- Links shoulder and elbow of a welding robot; 400 a year. Each kilogram loads the shoulder drive.
- Datum: shoulder axis on the plane of both reducers' faces; x to the elbow, z outward.
- Shoulder reducer: 160 mm pilot, 4 mm engaged. Eighteen M10 in groups at 60°, 180° and 300°: radius 62 at ±8.5° and ±25.5°, radius 44 at ±12°. A 10 mm pin at x 62.
- Elbow reducer at x 765: 128 mm pilot; six M12 at ±27 and 0 along x, ±39 across; a 10 mm pin 48 beyond its axis.
- Each M10 pulls 30 kN, each M12 40 kN.
- Fixed housings begin at z −7. Their stops stand at radius 119 round the shoulder and 114 round the elbow, reach up to z 17, and are set for lugs at −36° and 154° from x.
- A 36 mm conduit must pass along the arm, protected. Two clips hold it, at x 92 and 699, each with two M6 at ±31 across.
- Both reducers hold grease and are open to the arm in the middle: an O-ring 52 × 3 seals each face, and an M10 × 1 plug on each axis drains it.
- For zeroing, an 8 mm pin enters the inner side at x 137, y −10 for the shoulder, and at x 654, y 20 for the elbow.
- Loads: 1,960 N·m at the shoulder, 690 at the elbow; 56 kg hang about 150 mm to one side.

The load beyond the elbow hangs to one side and twists the arm with 56 × 9.81 × 0.15 = 82 N·m, besides bending it. A closed section resists twist best, and it can also hide the conduit. So the middle is a tunnel, cast round a core in A356. Its walls are about 8 mm thick, but the sides grow to about 12 toward the shoulder, and the outer wall is 7 under its sunk panel and 14 around it.

At each end the tunnel opens into a pocket on the outer side, where the reducer's screws and the conduit's clamps are reached. The arm is 72 mm thick between the ends, and its width narrows to about 146 mm near the elbow.

An M10 head bearing directly on the aluminium would press with 30,000 / 106 = 283 MPa, too much for this alloy. The floor therefore has recesses for steel plates under the three groups, and wide spot faces for washers under the M12. It keeps 17 mm of metal there.

Both reducer seats are cut in one set-up so that the axes stay parallel. Two lugs on the inner side meet the stops.

CAD program (FreeCAD, mm):

```python
"""Upper arm. J2 is the shoulder axis, J3 the elbow axis."""

import math
import FreeCAD as App
import Part
from FreeCAD import Vector

ARM_LENGTH = 765
STOCK = 3  # on the machined faces of castings
DRAFT = 1.5
LEAD_IN = 0.8
ORIGIN = App.Placement()
FLIP = App.Placement(Vector(), App.Rotation(Vector(1, 0, 0), 180))
PITCH = {3: 0.5, 4: 0.7, 5: 0.8, 6: 1, 8: 1.25, 10: 1.5, 12: 1.75, 16: 2}
CLEAR = {3: 3.4, 4: 4.5, 5: 5.5, 6: 6.6, 8: 9, 10: 11, 12: 13.5, 16: 18}


def at(x, y, z=0, turn=0):
    return App.Placement(Vector(x, y, z), App.Rotation(Vector(0, 0, 1), turn))


def polar(radius, angle):
    return radius * math.cos(math.radians(angle)), radius * math.sin(math.radians(angle))


def both_sides(points):
    """A closed outline from its upper half."""
    return [*points, *[(p[0], -p[1], *p[2:]) for p in reversed(points) if p[1]]]


def spots(frame, points, z=0, flip=False):
    return [frame * at(x, y, z) * (FLIP if flip else ORIGIN) for x, y in points]


def outline(points, by=0, z=0):
    """The wire of a polygon at height z, with its sides moved inward.

    A third number rounds that corner. A fourth is the x of a hub's centre:
    the two points of a hub are joined by its arc.
    """
    points = [(*p, None, None)[:4] for p in points]
    if sum(a[0] * b[1] - b[0] * a[1] for a, b in zip(points, points[1:] + points[:1])) < 0:
        points.reverse()
    corners = []
    for before, here, after in zip(points[-1:] + points[:-1], points, points[1:] + points[:1]):
        x, y, radius, hub = here
        corner = Vector(x, y, z)
        if hub is not None:
            corners.append([corner + (Vector(hub, 0, z) - corner).normalize() * by])
            continue
        u = (corner - Vector(before[0], before[1], z)).normalize()
        v = (Vector(after[0], after[1], z) - corner).normalize()
        corner = corner + Vector(-u.y - v.y, u.x + v.x, 0) * (by / (1 + u.dot(v)))
        turn = math.atan2(u.cross(v).z, u.dot(v))
        if radius is not None:
            radius += -by if turn > 0 else by
        if not radius:
            corners.append([corner])
            continue
        half = abs(turn) / 2
        run = radius * math.tan(half)
        middle = corner + (v - u).normalize() * (radius / math.cos(half) - radius)
        corners.append([corner - u * run, middle, corner + v * run])
    edges = []
    for i, corner in enumerate(corners):
        j = (i + 1) % len(corners)
        if len(corner) == 3:
            edges.append(Part.Arc(*corner).toShape())
        a, b = corner[-1], corners[j][0]
        hub = points[i][3]
        if hub is not None and hub == points[j][3]:
            r = (a - Vector(hub, 0, z)).Length
            edges.append(Part.Arc(a, Vector(hub - math.copysign(r, a.y), 0, z), b).toShape())
        else:
            edges.append(Part.LineSegment(a, b).toShape())
    return Part.Wire(edges)


def oblong(x0, x1, y0, y1, radius):
    return [(x0, y0, radius), (x1, y0, radius), (x1, y1, radius), (x0, y1, radius)]


def revolved(profile, place=ORIGIN):
    """A profile of (radius, height), turned about the z of place."""
    face = Part.Face(outline(profile))
    face.rotate(Vector(), Vector(1, 0, 0), 90)
    return face.revolve(Vector(), Vector(0, 0, 1), 360).transformed(place.toMatrix())


def prism(points, z0, z1, place=ORIGIN, draft=DRAFT, edge=0, inset=0):
    """The outline from z0 to z1, narrowing by draft, its far edge rounded."""
    narrowing = abs(z1 - z0) * math.tan(math.radians(draft))
    body = Part.makeLoft([outline(points, inset, z0), outline(points, inset + narrowing, z1)], True, True)
    if edge:
        body = body.makeFillet(edge, [e for e in body.Edges if abs(e.CenterOfMass.z - z1) < 1e-3])
    return body.transformed(place.toMatrix())


def round_prism(d, z0, z1, place=ORIGIN, draft=10):
    height = abs(z1 - z0)
    cone = Part.makeCone(d / 2, d / 2 - height * math.tan(math.radians(draft)), height, Vector(0, 0, z0), Vector(0, 0, z1 - z0))
    return cone.transformed(place.toMatrix())


def parted(points, z0, z1, parting, edges=(0, 0)):
    """A cast body that narrows both ways from its parting."""
    lower = prism(points, parting, z0, edge=edges[0])
    upper = prism(points, parting, z1, edge=edges[1])
    return lower.fuse(upper).removeSplitter()


def core_hole(d, depth, pitch):
    """Diameter and depth of the drill that goes before a tap."""
    return round((d - pitch) * 10 + 0.1) / 10, depth + 2 * pitch


def hole_shapes(d, depth, places, core=None, sink=None):
    r = d / 2
    if sink:
        profile = [(0, sink[1]), (sink[0] / 2, sink[1]), (sink[0] / 2, 0), (r, 0)]
    else:
        profile = [(0, 0.5), (r, 0.5)]
    if core:
        core_r, deep = core[0] / 2, core[1]
        profile += [(r, -depth), (core_r, -depth), (core_r, -deep), (0, -deep - core_r * math.tan(math.radians(20)))]
    else:
        profile += [(r, -depth - 0.5), (0, -depth - 0.5)]
    return [revolved(profile, place) for place in places]


def tapped(d, depth, places, blind=True, pitch=None):
    return hole_shapes(d, depth, places, core_hole(d, depth, pitch or PITCH[d]) if blind else None)


def passing(d, depth, places, sink=None):
    return hole_shapes(CLEAR[d], depth, places, sink=sink)


def reamed(d, depth, places, blind=True):
    return hole_shapes(d, depth, places, (d - 0.08, depth + 1) if blind else None)


def bore(d, depth, place):
    r = d / 2
    return revolved([(0, STOCK + 1), (r + LEAD_IN, STOCK + 1), (r + LEAD_IN, 0), (r, -LEAD_IN), (r, -depth), (0, -depth)], place)


DOWEL_D, DOWEL_LONG = 10, 20  # of the reducers' outputs; half of it is pressed in
PLUG_D = 10
PLUG_PITCH = 1
CLIP_HOLES = [(0, -31), (0, 31)]
CLUSTER = [(62, -25.5), (62, -8.5), (62, 8.5), (62, 25.5), (44, 12), (44, -12)]
CLUSTER_ANGLES = (60, 180, 300)
# cycloidal reducers, two-stage
SIZE_80 = {"carrier": 160, "bolts": [polar(r, a + turn) for turn in CLUSTER_ANGLES for r, a in CLUSTER], "bolt": 10, "dowel": [(62, 0)]}
SIZE_40 = {"carrier": 128, "bolts": [(x, y) for y in (-39, 39) for x in (-27, 0, 27)], "bolt": 12, "dowel": [(48, 0)]}
CARRIER_RECESS = 4
CORD = 3
GROOVE_DEEP = 2.4
GROOVE_WIDE = 4
FACE_RING = 52  # bore of the O-ring under the carrier, between its grease way and its screws


def carrier_groove(place):
    """The groove for the O-ring under a carrier."""
    r = (FACE_RING + CORD) / 2
    floor = place * at(0, 0, -CARRIER_RECESS - GROOVE_DEEP)
    return revolved([(r - GROOVE_WIDE / 2, 0), (r + GROOVE_WIDE / 2, 0), (r + GROOVE_WIDE / 2, CORD), (r - GROOVE_WIDE / 2, CORD)], floor)


def dowel_holes(places):
    return reamed(DOWEL_D, DOWEL_LONG / 2, places)


PAD_WIDE = 24
J2_LUG = -36
J3_LUG = 154
SHOULDER_R = 130
TAB_HOLE = 8
J2_TAB = (10, SHOULDER_R + 7)
J2_STOP_R = 119
ARM_INNER, ARM_PARTING, ARM_OUTER, ARM_WALL, ARM_FLOOR, BOLT_SEAT = 20, 44, 92, 8, 27, 17
ARM_HUBS, ARM_SHANK = (113, 90), [(135, 84, 200), (400, 74, 1500), (665, 73, 150)]
ARM_POCKETS, ARM_MOUTHS = (89, 70), ((124, 42, 14), (ARM_LENGTH - 84, 38, 14))
ARM_RIM = [(75, ARM_FLOOR - 1), (77, ARM_FLOOR + 3, 1), (80, ARM_FLOOR + 3, 1), (82, ARM_FLOOR - 1)]  # round the hub, in the pocket of J2
ARM_PANEL, PANEL_DEEP = [(200, 53, 34), (600, 44, 24)], 7
ARM_PADS, PAD_TOP = [(149, 54), (149, -54), (669, 47), (669, -47)], ARM_OUTER + 2
SCREW_PLATE_RIM = 11
J3_WASHER = (13, 24, 2.5)
ARM_RELIEF = 46  # grease room over the input gears
J3_ON_ARM = at(ARM_LENGTH, 0)
J3_STOP_R, J3_TAB = 114, (-20, -111)
ARM_LUGS, ARM_LUG_HALF = [(at(0, 0, 0, J2_LUG), J2_STOP_R), (J3_ON_ARM * at(0, 0, 0, J3_LUG), J3_STOP_R)], 14  # they meet the stops
CLIPS = [at(92, 0, ARM_FLOOR), at(ARM_LENGTH - 66, 0, ARM_FLOOR)]
ARM_SEATS = [(frame * at(0, 0, -CARRIER_RECESS) * FLIP, unit["carrier"]) for frame, unit in ((ORIGIN, SIZE_80), (J3_ON_ARM, SIZE_40))]
ARM_HOLES = {
    "J2": passing(SIZE_80["bolt"], BOLT_SEAT, spots(ORIGIN, SIZE_80["bolts"], BOLT_SEAT)),
    "J3": passing(SIZE_40["bolt"], BOLT_SEAT, spots(J3_ON_ARM, SIZE_40["bolts"], BOLT_SEAT), sink=(J3_WASHER[1] + 1, ARM_FLOOR - BOLT_SEAT + 1)),
    "drains": tapped(PLUG_D, ARM_FLOOR, spots(ORIGIN, [(0, 0), (ARM_LENGTH, 0)], ARM_FLOOR), False, PLUG_PITCH),
    "clips": tapped(6, 14, [p for clip in CLIPS for p in spots(clip, CLIP_HOLES)]),
}
ARM_PINS = {  # on the inner side
    "dowels": dowel_holes(spots(ORIGIN, SIZE_80["dowel"], 0, True) + spots(J3_ON_ARM, SIZE_40["dowel"], 0, True)),
    "marks": reamed(TAB_HOLE, ARM_WALL + 1, [p for frame, tab in ((ORIGIN, J2_TAB), (J3_ON_ARM, J3_TAB)) for p in spots(frame * at(0, 0, 0, -90), [tab], ARM_INNER, True)], False),
}


def tangent_point(centre, radius, point, side):
    dx, dy = point[0] - centre, point[1]
    x, y = polar(radius, math.degrees(math.atan2(dy, dx) + side * math.acos(radius / math.hypot(dx, dy))))
    return centre + x, y


def hubbed(shank, first=None, last=None):
    """A symmetric outline that runs out on a circle round J2, round J3, or both."""
    start = [(*tangent_point(0, first, shank[0], 1), None, 0)] if first else []
    end = [(*tangent_point(ARM_LENGTH, last, shank[-1], -1), None, ARM_LENGTH)] if last else []
    return both_sides([*start, *shank, *end])


def cluster_pockets():
    """Round the plate under each group of screws at J2."""
    rim = outline([(*polar(*screw), 0) for screw in CLUSTER], -SCREW_PLATE_RIM - 0.5, BOLT_SEAT)
    pocket = Part.Face(rim).extrude(Vector(0, 0, ARM_FLOOR - BOLT_SEAT + 1))
    return [pocket.transformed(at(0, 0, 0, turn).toMatrix()) for turn in CLUSTER_ANGLES]


def upper_arm_casting():
    body = parted(hubbed(ARM_SHANK, *ARM_HUBS), ARM_INNER, ARM_OUTER, ARM_PARTING, (8, 12))
    for (place, carrier), r in zip(ARM_SEATS, ARM_HUBS):
        body = body.fuse(revolved([(0, -ARM_INNER - 5), (r - 9, -ARM_INNER - 5), (r - 11, STOCK), (carrier / 2 - STOCK, STOCK),
                                   (carrier / 2 - STOCK - 1, STOCK - CARRIER_RECESS), (0, STOCK - CARRIER_RECESS)], place))
    body = body.removeSplitter()
    for place, carrier in ARM_SEATS:
        body = body.cut(round_prism(ARM_RELIEF, STOCK, -CARRIER_RECESS - 4, place))
    for place, r in ARM_LUGS:
        lug = oblong(r - 42, r + PAD_WIDE / 2 + 2, -ARM_LUG_HALF, ARM_LUG_HALF, 3)
        body = body.fuse(prism(lug, ARM_INNER + 6, 0.5 - CARRIER_RECESS, place, 1, 1))
    for x, y in ARM_PADS:
        body = body.fuse(round_prism(30, ARM_OUTER - 2, PAD_TOP + 5, at(x, y)))
    body = body.removeSplitter()
    panel = both_sides(ARM_PANEL)
    body = body.cut(Part.makeLoft([outline(panel, 0, ARM_OUTER + 0.5), outline(panel, 15, ARM_OUTER - PANEL_DEEP)], True, True))

    pockets = []
    for pocket in (hubbed([ARM_MOUTHS[0]], first=ARM_POCKETS[0]), hubbed([ARM_MOUTHS[1]], last=ARM_POCKETS[1])):
        pockets.append(prism(pocket, ARM_OUTER, ARM_FLOOR, draft=2, edge=4, inset=-1.5))
        pockets.append(prism(pocket, ARM_OUTER, ARM_OUTER + 25, draft=3, inset=-1.5))
    room = pockets[0].multiFuse(pockets[1:]).cut(revolved(ARM_RIM))
    (x0, y0, _), (x1, y1, _) = ARM_MOUTHS
    tunnel = both_sides([(x0 - 20, y0 - 14), (x0 + 12, y0 - 14, 8), (x0 + 50, ARM_SHANK[0][1] - ARM_WALL - 5, 20), (ARM_SHANK[1][0], ARM_SHANK[1][1] - ARM_WALL),
                         (x1 - 45, ARM_SHANK[2][1] - ARM_WALL, 20), (x1 - 12, y1 - 11, 8), (x1 + 20, y1 - 11)])
    room = room.fuse(parted(tunnel, ARM_INNER + ARM_WALL, ARM_OUTER - PANEL_DEEP - ARM_WALL + 1, ARM_PARTING))
    return body, room.removeSplitter()


body, room = upper_arm_casting()
arm = body.cut(room)
arm = arm.cut(Part.makeBox(ARM_LENGTH + 300, 300, STOCK + 1, Vector(-150, -150, -CARRIER_RECESS - STOCK - 1)))
for x, y in ARM_PADS:
    arm = arm.cut(Part.makeCylinder(17, 6, Vector(x, y, PAD_TOP)))
for place, carrier in ARM_SEATS:
    arm = arm.cut(bore(carrier, CARRIER_RECESS, place))
for place, carrier in ARM_SEATS:
    arm = arm.cut(carrier_groove(place))
for pocket in cluster_pockets():
    arm = arm.cut(pocket)
for holes in [*ARM_HOLES.values(), *ARM_PINS.values()]:
    arm = arm.cut(holes)

result = arm.removeSplitter()
Part.show(result)
```
